This part joins a robot's hollow tool flange to a gripper's mounting plate and lets two air hoses through. The flange has a Ø62 pilot, 4 mm high, whose end face is the seat; a Ø50 bore; eight M4 threads, 8 mm deep, on a Ø56 circle, the first 22.5° from a Ø4 dowel on the same circle that stands 6 mm proud. From the flange side comes a hose gland with an M32 × 1.5 thread, 12 mm long. On the other side, with x toward the dowel, the plate has holes for M6 screws at x ±20, y ±33 mm, for Ø5 dowels at x ±36 mm, and a Ø40 opening. The flange's zero notch, 15° anticlockwise from the dowel as seen from the plate, will be hidden and must be repeated. Tool and work weigh up to 20 kg and load the wrist with 44 N m. Low weight helps. Make 1,200 a year.

All the interfaces lie round one axis, so this is a disc turned from 6061 bar, then drilled and tapped from both sides and painted black. Aluminium is strong enough: 44 N m puts only 4 × 44 / (8 × 0.056) = 393 N on the most loaded M4 screw.

The M6 threads lie 38.6 mm from the axis. At Ø92 they keep 4.4 mm of metal outside them. A recess, Ø62 and 3.5 mm deep, centres the disc on the flange's pilot. It is shallower than the pilot is high, so the disc seats on the end face alone.

Beyond the seat the disc is 26 mm thick. The first 12 mm hold the gland's thread; the other 14 mm are a Ø40 bore, in which the hoses can spread toward the gripper. The M4 heads are sunk 12.5 mm, so the plate lies flat over them. A 3 mm notch in the rim repeats the zero mark.

CAD program (CadQuery, mm):

```python
"""Tool adapter."""

import cadquery as cq

LEAD_OUT = 1
MARK_W = 3
J6_MARK = 105  # degrees from the flange's own x axis, where the dowel stands at 90; the tool adapter repeats the notch that it covers
GLAND_THREAD = 32
GLAND_IN = 12
DOWEL_D = 5
TOOL_PILOT, TOOL_PILOT_H = 62, 4  # the hollow tool flange: bore 50, pilot 62, eight M4 and a 4 mm dowel on 56
ADAPTER_D, ADAPTER_H, HOSE_WAY = 92, 26, 40
START = 0.5 - TOOL_PILOT_H
EDGE = 0.5
TOOL_DOWEL = (28, 0, 0)
TOOL_PLATE_SCREWS = [(x, y, ADAPTER_H) for x in (-20, 20) for y in (-33, 33)]
GRIPPER_DOWELS = [(x, 0, ADAPTER_H) for x in (-36, 36)]  # from the adapter through the plate into the gripper


def blind_hole(d, depth, drill, drill_depth):
    """A tapped or reamed hole down from z = 0, with the pointed end of its drill."""
    return (
        cq.Workplane("XZ")
        .polyline([
            (0, -drill_depth - 0.18 * drill),
            (drill / 2, -drill_depth),
            (drill / 2, -depth),
            (d / 2, -depth),
            (d / 2, 0),
            (0, 0),
        ])
        .close()
        .revolve(360, (0, 0), (0, 1))
    )


# Half the section, with its edges broken
outer, pilot, hose, gland = ADAPTER_D / 2, TOOL_PILOT / 2, HOSE_WAY / 2, GLAND_THREAD / 2
body = (
    cq.Workplane("XZ")
    .polyline([
        (outer - EDGE, START),
        (outer, START + EDGE),
        (outer, ADAPTER_H - EDGE),
        (outer - EDGE, ADAPTER_H),
        (hose + EDGE, ADAPTER_H),
        (hose, ADAPTER_H - EDGE),
        (hose, GLAND_IN),
        (gland, GLAND_IN),
        (gland, 0),
        (pilot, 0),
        (pilot, START + EDGE),
        (pilot + EDGE, START),
    ])
    .close()
    .revolve(360, (0, 0), (0, 1))
)

# M4 clearance and heads
body = (
    body.faces(">Z")
    .workplane(origin=(0, 0, ADAPTER_H))
    .polarArray(28, 22.5, 360, 8)
    .cboreHole(4.5, 8, 12.5)
)

# M6
tapped = blind_hole(6, 13, 5, 16)
for place in TOOL_PLATE_SCREWS:
    body = body.cut(tapped.translate(place))

# dowel holes
seat = blind_hole(DOWEL_D, 8, DOWEL_D - 0.2, 9.5)
for place in GRIPPER_DOWELS:
    body = body.cut(seat.translate(place))

tool_dowel = blind_hole(4, 6.5, 3.8, 8).rotate((0, 0, 0), (1, 0, 0), 180)
body = body.cut(tool_dowel.translate(TOOL_DOWEL))

# zero mark
mark = (
    cq.Workplane("XY", origin=(0, 0, START - LEAD_OUT))
    .center((43 + 50) / 2, 0)
    .slot2D(50 - 43, MARK_W)
    .extrude(2 + LEAD_OUT)
    .rotate((0, 0, 0), (0, 0, 1), J6_MARK - 90)
)
result = body.cut(mark)
```
